Design the fixed base of a robot's swivel, 600 a year, indoors. Datum: centre of the foot's underside, x forward, z up.

- Pedestal: M20 threads at (±200,±165) and (±120,±195); 10 mm dowels at (0,±214).
- Swivel reducer: 290 spigot, 26 deep, face at z 196; twelve M12 threads facing down on a 316 circle, first at 15°.
- Cable sleeve: 75 spigot, 112 flange at z 148, four M8 on a 94 circle at 45°. Cables pass inside, down to the pedestal and back to the panel.
- Connector panel: upright at x −378, 280 wide, z 1 to 205, eight M5 round its rim.
- Stop lever: 20 mm shoulder screw, M16, at (−340,0), seat z 208. It swings 16.5° each way onto a buffer, 99 out and 61 off its centreline, ledge z 232, pushing 106 kN. Two M6 hold each buffer on its ledge, 79 and 119 out and 71 off.
- Cable bracket: two M8 at (−100,±12), z 136, from below.
- Two M6 earths, an 8 mm gauge hole at (−250,−30), under its mate in the turret, and a grease inlet.

The arm tips it with 7,800 N m.

Round drum, square foot and a box for the connectors in one piece: that is a casting. Grey iron suits it, being stiff and easy to machine, and mass does no harm down here. One sand core forms the drum's inside, the cable way and the connector room.

The foot is 456 mm square and 30 thick, spot-faced to 27 under the bolts. With the arm pointing forward, a corner bolt sees 7,800 × 0.2 / (4 × 0.2² + 4 × 0.12²) = 7 kN, and with it pointing diagonally about 9. The drum narrows upward for draft, and four 24 mm ribs on the diagonals tie it to the foot. The reducer's flange is 58 mm deep, with its bolts entering from inside.

The buffers' 106 kN goes into two lugs on the connector box. The roof is 32 mm thick under them and slopes to 16 near the panel, where the room is needed. One dowel hole is round and the other a slot pointing at it, so the second sets only the angle. The reducer's bore has a long 30° lead-in for its O-ring.

The part in build123d (millimetres):

```python
"""Base."""

import math
from functools import cache
from typing import NamedTuple
from build123d import *

AXES = {"X": Plane.YZ, "Y": Plane.ZX, "Z": Plane.XY}
CENTRE = [(0, 0)]
DRAFT = 1.5
SLOT_ROOM = 0.5  # at each end of a dowel's slot
LEAD_IN = 0.5
RAMP_L, RAMP_ANGLE = 2.5, 30
ZERO_PIN = 8  # a gauge pin enters two holes, or lies in two notches, only when their joint stands at zero
REAM_SHORT = 0.6
PITCH = {3: 0.5, 4: 0.7, 5: 0.8, 6: 1, 8: 1.25, 10: 1.5, 12: 1.75, 14: 1, 16: 2, 20: 2.5}  # M14 is fine
CLEAR = {3: 3.4, 4: 4.5, 5: 5.5, 6: 6.6, 8: 9, 10: 11, 12: 13.5, 16: 17.5, 20: 22}  # ISO 273
COUNTERBORE = {5: 10, 6: 11, 8: 15, 10: 18, 12: 20}


class Cut(NamedTuple):
    """A machined feature along an axis, from top to floor: face, pocket, seat, relief, counterbore, drill, ream or tap.
    size is a diameter, or (length, width, corner radius); cored is the hole that is there before;
    fine is the pitch of a fine thread; ramped is for a seat that an O-ring enters; turn swings a pocket about its spot."""
    name: str
    kind: str
    axis: str
    spots: list
    size: object
    top: float
    floor: float
    cored: float = 0
    fine: float = 0
    ramped: bool = False
    turn: float = 0

    @property
    def pitch(self):
        return self.fine or PITCH[self.size]

    @property
    def lead_in(self):
        """Depth and angle of a seat's chamfer."""
        return (RAMP_L, RAMP_ANGLE) if self.ramped else (LEAD_IN, 45)


def ring(d, count, start=0.0, about=(0, 0)):
    """Spots evenly spaced on a bolt circle."""
    turns = [math.radians(start + 360 * k / count) for k in range(count)]
    return [(about[0] + d / 2 * math.cos(t), about[1] + d / 2 * math.sin(t)) for t in turns]


def grid(us, vs):
    return [(u, v) for u in us for v in vs]


def around(spot, spots):
    return [(spot[0] + u, spot[1] + v) for u, v in spots]


def grease_ports(name, axis, spots, seat, end, skin=0):
    """Ports for DIN 71412 nipples and DIN 908 plugs, M10x1, drilled through to a grease room; a cast skin gets a spot face."""
    way = math.copysign(1, end - seat)
    spot_faces = [Cut(f"spot faces of {name}", "counterbore", axis, spots, 18, seat - way * skin, seat)] if skin else []
    return [*spot_faces, Cut(f"ways of {name}", "drill", axis, spots, 9, seat, end), Cut(name, "tap", axis, spots, 10, seat, seat + way * 13, fine=1)]


def dowel_slot(spot, size, top, floor, pilot=(0, 0), axis="Z"):
    """A slot that points at the pilot or dowel which places the piece, so that its own dowel only sets the angle."""
    angle = math.degrees(math.atan2(spot[1] - pilot[1], spot[0] - pilot[0]))
    return Cut("dowel slot", "pocket", axis, [spot], (size + 2 * SLOT_ROOM, size, size / 2), top, floor, turn=angle)


FOOT_BOLTS = grid((-200, 200), (-165, 165)) + grid((-120, 120), (-195, 195))
FOOT_DOWELS = grid([0], (-214, 214))
BASE_EARTH = (-335, 20)
BOND_EARTH = (-335, 95)
FOOT_W, FOOT_T, FOOT_R, FOOT_SEAT = 456, 30, 55, 27
BASE_H = 196
BASE_CONE = [(0, 20), (206, 20), (205, 30), (197, 33), (193, 42), (181, BASE_H + 3), (0, BASE_H + 3)]
BASE_CEILING, BASE_FLOOR = 135, 148
BASE_ROOM = [(0, -40), (176, -40), (180, -3), (171, BASE_CEILING), (33, BASE_CEILING), (33, 150), (134, 150), (140, 156), (139, 203), (136, 235), (0, 235)]
PANEL_X = -378
PANEL_H = 205
WINDOW_W, WINDOW_H = 244, 173
WINDOW_SILL = (PANEL_H - WINDOW_H) / 2
ROOF_T, ROOF_SLOPE_X = 32, (-355, -315)  # away from the panel the connector box's roof thickens to carry the stop lugs
PANEL_SCREWS = [s for s in grid((-131, 0, 131), (8, PANEL_H / 2, PANEL_H - 8)) if s != (0, PANEL_H / 2)]
STOP_LUG, STOP_LUG_TOP = [(-312, 51), (-296, 51), (-302, 72), (-198, 102), (-194, 121), (-312, 121)], 238
STOP_PIVOT = (-340, 0)
STOP_SEAT = 208
STOP_W = 30
STOP_EYE = 48
STOP_SWING = 16.5
PIVOT_D = 20
PIVOT_STUD = (16, 22)
PIVOT_SUNK = 18
BUFFER_L, BUFFER_T, BUFFER_AT, ANGLE_T, ANGLE_LEG, BUFFER_SCREWS = 70, 40, 99, 6, 20, grid((-20, 20), [10])
BUFFER_SEAT, BUFFER_LEDGE = STOP_W / 2 + BUFFER_T + ANGLE_T, STOP_LUG_TOP - ANGLE_T
SWIVEL_CASE_BOLTS, SWIVEL_CASE_SEAT = ring(316, 12, 15), 138
SWIVEL_PILOT = 290
SLEEVE_D, SLEEVE_SCREWS = 75, ring(94, 4, 45)
BRIDGE_SCREWS = grid([-100], (-12, 12))
BASE_RIB = [(0, FOOT_T - 2), (224, FOOT_T - 2), (183, BASE_H - 8), (0, BASE_H - 8)]
SWIVEL_ZERO = (-250, -30)  # the stop lever is swung aside for the gauge pin
SWIVEL_INLET, SWIVEL_INLET_X = (0, 159), 181


def at_buffer(side, spots):
    """Spots about the middle of a buffer's seat, along the swung stop lever and away from it."""
    return around(STOP_PIVOT, [tuple(Vector(BUFFER_AT + u, side * (BUFFER_SEAT + v)).rotate(Axis.Z, side * STOP_SWING))[:2] for u, v in spots])


BASE_CUTS = [
    Cut("foot", "face", "Z", [(-78, 0)], (624, 464, 0), -3.5, 0),
    Cut("bridge seat", "pocket", "Z", [(-112, 0)], (56, 56, 10), BASE_CEILING - 1, BASE_CEILING + 1),
    Cut("locating edge", "pocket", "Z", [(FOOT_W / 2 + 7, 0)], (18, 120, 9), -3.5, FOOT_T + 1),
    Cut("reducer bolt seats", "counterbore", "Z", SWIVEL_CASE_BOLTS, COUNTERBORE[12], 118, SWIVEL_CASE_SEAT),
    Cut("dowel", "ream", "Z", FOOT_DOWELS[:1], 10, 0, 14),
    dowel_slot(FOOT_DOWELS[1], 10, 0, 14, FOOT_DOWELS[0]),
    Cut("earth screws", "tap", "Z", [BASE_EARTH, BOND_EARTH], 6, 0, WINDOW_SILL + 3),
    Cut("reducer face", "pocket", "Z", CENTRE, 366, 208, BASE_H, 274),
    Cut("reducer pilot", "seat", "Z", CENTRE, SWIVEL_PILOT, BASE_H, 166, 278, ramped=True),
    Cut("sleeve face", "pocket", "Z", CENTRE, 116, 151, BASE_FLOOR, 64),
    Cut("sleeve pilot", "seat", "Z", CENTRE, SLEEVE_D, BASE_FLOOR, BASE_CEILING - 1, 64),
    Cut("stop lever seat", "pocket", "Z", [STOP_PIVOT], STOP_EYE + 10, STOP_SEAT + 3, STOP_SEAT),
    Cut("stop pivot bore", "seat", "Z", [STOP_PIVOT], PIVOT_D, STOP_SEAT, STOP_SEAT - PIVOT_SUNK),
    *[Cut("buffer ledge", "pocket", "Z", at_buffer(side, [(0, 6)]), (BUFFER_L + 12, ANGLE_LEG + 12, 6), STOP_LUG_TOP, BUFFER_LEDGE, turn=side * STOP_SWING) for side in (1, -1)],
    *[Cut("buffer seat", "pocket", "Z", at_buffer(side, [(0, -8)]), (BUFFER_L + 12, 16, 6), STOP_LUG_TOP, STOP_SEAT - 1, turn=side * STOP_SWING) for side in (1, -1)],
    Cut("foot bolt seats", "pocket", "Z", FOOT_BOLTS, 42, FOOT_T + 1, FOOT_SEAT, CLEAR[20]),
    Cut("foot bolts", "drill", "Z", FOOT_BOLTS, CLEAR[20], 0, FOOT_SEAT + 1),
    Cut("reducer bolts", "drill", "Z", SWIVEL_CASE_BOLTS, CLEAR[12], BASE_H, SWIVEL_CASE_SEAT - 1),
    Cut("sleeve screws", "tap", "Z", SLEEVE_SCREWS, 8, BASE_FLOOR, BASE_CEILING - 3),
    Cut("bridge screws", "tap", "Z", BRIDGE_SCREWS, 8, 150, BASE_CEILING - 2),
    Cut("stop pivot", "tap", "Z", [STOP_PIVOT], PIVOT_STUD[0], STOP_SEAT - PIVOT_SUNK, STOP_SEAT - PIVOT_SUNK - PIVOT_STUD[1] - 4),
    Cut("buffer screws", "tap", "Z", at_buffer(1, BUFFER_SCREWS) + at_buffer(-1, BUFFER_SCREWS), 6, BUFFER_LEDGE, BUFFER_LEDGE - 12),
    Cut("zero hole", "ream", "Z", [SWIVEL_ZERO], ZERO_PIN, PANEL_H, PANEL_H - 9),
    *grease_ports("grease inlet", "X", [SWIVEL_INLET], SWIVEL_INLET_X, 134, 5),
    Cut("panel face", "face", "X", [(0, PANEL_H / 2)], (300, 224, 0), PANEL_X - 10, PANEL_X),
    Cut("panel screws", "tap", "X", PANEL_SCREWS, 5, PANEL_X, PANEL_X + 11)]


def on(axis, level, spot=(0, 0), way=1, turn=0):
    """The place of a piece whose z lies along an axis (against it, if way is -1)."""
    return AXES[axis].location * Pos(*spot, level) * Rot(0 if way > 0 else 180, 0, 0) * Rot(0, 0, turn)


def outline(size, spots=CENTRE, turn=0):
    """Circles of a diameter, or rectangles of (length, width, corner radius), at some spots."""
    with BuildSketch() as sketch:
        with Locations(*[Pos(*spot) * Rot(0, 0, turn) for spot in spots]):
            if not isinstance(size, tuple):
                Circle(size / 2)
            elif size[2] * 2 > min(size[:2]) - 0.1:
                SlotOverall(max(size[:2]), min(size[:2]), rotation=90 * (size[1] > size[0]))
            elif size[2]:
                RectangleRounded(*size)
            else:
                Rectangle(*size[:2])
    return sketch.sketch


def polygon(corners, radius=0):
    area = sum(a[0] * b[1] - a[1] * b[0] for a, b in zip(corners, [*corners[1:], corners[0]]))
    with BuildSketch() as sketch:
        Polygon(*(corners if area > 0 else corners[::-1]), align=None)
        if radius:
            fillet(sketch.vertices(), radius)
    return sketch.sketch


def span(u0, u1, v0, v1, radius=0):
    return outline((abs(u1 - u0), abs(v1 - v0), radius), [((u0 + u1) / 2, (v0 + v1) / 2)])


def prism(sketch, start, end, axis="Z", taper=0, edge=0):
    """A sketch extruded along an axis from start to end, with draft, and with the far edge rounded."""
    plane, way = AXES[axis].offset(start), math.copysign(1, end - start)
    faces = [face if face.normal_at().dot(plane.z_dir) * way > 0 else -face for face in (plane * sketch).faces()]
    with BuildPart() as feature:
        extrude(faces, abs(end - start), taper=taper)
        if edge:
            fillet(feature.edges().group_by(Axis(plane.origin, plane.z_dir * way))[-1], edge)
    return feature.part


def pad(sketch, start, end, axis="Z", taper=0, edge=0, mode=Mode.ADD):
    add(prism(sketch, start, end, axis, taper, edge), mode=mode)


def pocket(sketch, start, end, axis="Z", taper=0, edge=0):
    pad(sketch, start, end, axis, taper, edge, Mode.SUBTRACT)


def revolved(profile, axis="Z", spot=(0, 0)):
    """Corners (radius, height) revolved about an axis through a spot."""
    with BuildPart() as feature:
        revolve(Plane.XZ * polygon(profile), Axis.Z)
    return on(axis, 0, spot) * feature.part


def spin(profile, axis="Z", spot=(0, 0), mode=Mode.ADD):
    add(revolved(profile, axis, spot), mode=mode)


def stepped(steps, chamfer=0.0, side=1):
    """Corners (radius, height) along steps; side is 1 for a shaft and -1 for a bore."""
    corners = []
    for k, (d, start, end) in enumerate(steps):
        for z, way, other in ((start, 1, k - 1), (end, -1, k + 1)):
            rise = side * (d - steps[other][0]) / 2 if 0 <= other < len(steps) else math.inf
            c = chamfer if rise > chamfer + 0.3 else 0
            corners += [(d / 2 - side * c, z), (d / 2, z + way * c)][::way] if c else [(d / 2, z)]
    return corners


def drilled_floor(cut):
    """Where the full diameter of the drill ends under a tapped or reamed hole."""
    return cut.floor + math.copysign(2 * cut.pitch if cut.kind == "tap" else REAM_SHORT, cut.floor - cut.top)


def pilot_drill(cut):
    return round(cut.size + 0.001 - (cut.pitch if cut.kind == "tap" else 0.2 if cut.size < 13 else 0.5), 1)


def machine(cuts, frame=Location()):
    """Takes the machined features off the part in hand; each seat gets its lead-in."""
    chips = []
    for cut in cuts:
        if cut.kind in ("relief", "boss"):
            chips.append(prism(outline(cut.size, cut.spots) - outline(cut.cored, cut.spots), cut.top, cut.floor, cut.axis))
        elif cut.kind in ("seat", "tap", "ream"):
            r, (depth, angle) = cut.size / 2, cut.lead_in
            if cut.kind == "seat":
                wall = [(r + depth * math.tan(math.radians(angle)), cut.top), (r, cut.top + math.copysign(depth, cut.floor - cut.top)), (r, cut.floor)]
            else:
                wall = stepped([(cut.size, cut.top, cut.floor), (pilot_drill(cut), cut.floor, drilled_floor(cut))])
            hole = revolved([(0, cut.top), *wall, (0, wall[-1][1])])
            chips += [on(cut.axis, 0, spot) * hole for spot in cut.spots]
        else:
            chips.append(prism(outline(cut.size, cut.spots, cut.turn), cut.top, cut.floor, cut.axis))
    if chips:
        add([frame * chip for chip in chips], mode=Mode.SUBTRACT)


@cache
def base_body():
    """Parted at the foot's underside."""
    with BuildPart() as body:
        pad(outline((FOOT_W, FOOT_W, FOOT_R)), -3, FOOT_T, taper=2, edge=4)
        spin(BASE_CONE)
        pad(span(PANEL_X + 4, -110, -138, 138, 8), -3, PANEL_H, taper=DRAFT, edge=8)  # connector box
        pad(span(PANEL_X - 6, PANEL_X + 22, -145, 145, 6), -3, PANEL_H + 1, taper=1.1)  # its rim
        for side in (1, -1):
            pad(polygon([(x, side * y) for x, y in STOP_LUG], 4), PANEL_H - 5, STOP_LUG_TOP, taper=DRAFT, edge=2)
            fillet(body.edges(Select.NEW), 2)
        pad(outline(STOP_EYE + 6, [STOP_PIVOT]), PANEL_H - 5, STOP_SEAT + 2, taper=5)
        rib = prism(span(150, 230, -12, 12), FOOT_T - 2, BASE_H - 8, taper=DRAFT) & revolved(BASE_RIB)
        with PolarLocations(0, 4, 45):
            add(rib)
    return body.part


@cache
def base_room():
    with BuildPart() as room:
        for x, roof in ((PANEL_X - 20, WINDOW_SILL), (ROOF_SLOPE_X[0], WINDOW_SILL), (ROOF_SLOPE_X[1], ROOF_T), (-110, ROOF_T)):
            with BuildSketch(Plane.YZ.offset(x)):
                add(span(-WINDOW_W / 2, WINDOW_W / 2, WINDOW_SILL, PANEL_H - roof, 14))
        loft(ruled=True)
        spin([(0, 0), (199.5, 0), (190, 142), (178, 154), (178, 200), (0, 200)], mode=Mode.SUBTRACT)
        pocket(outline(STOP_EYE + 6, [STOP_PIVOT]), PANEL_H - 10, 150, taper=10, edge=5)  # boss under the stop lever's pivot
        spin(BASE_ROOM)
        pad(span(-84, 84, 16, 122, 20), -210, -130, "X")  # cable way
    return room.part


with BuildPart() as base:
    add(base_body())
    add(base_room(), mode=Mode.SUBTRACT)
    machine(BASE_CUTS)

result = base.part
```
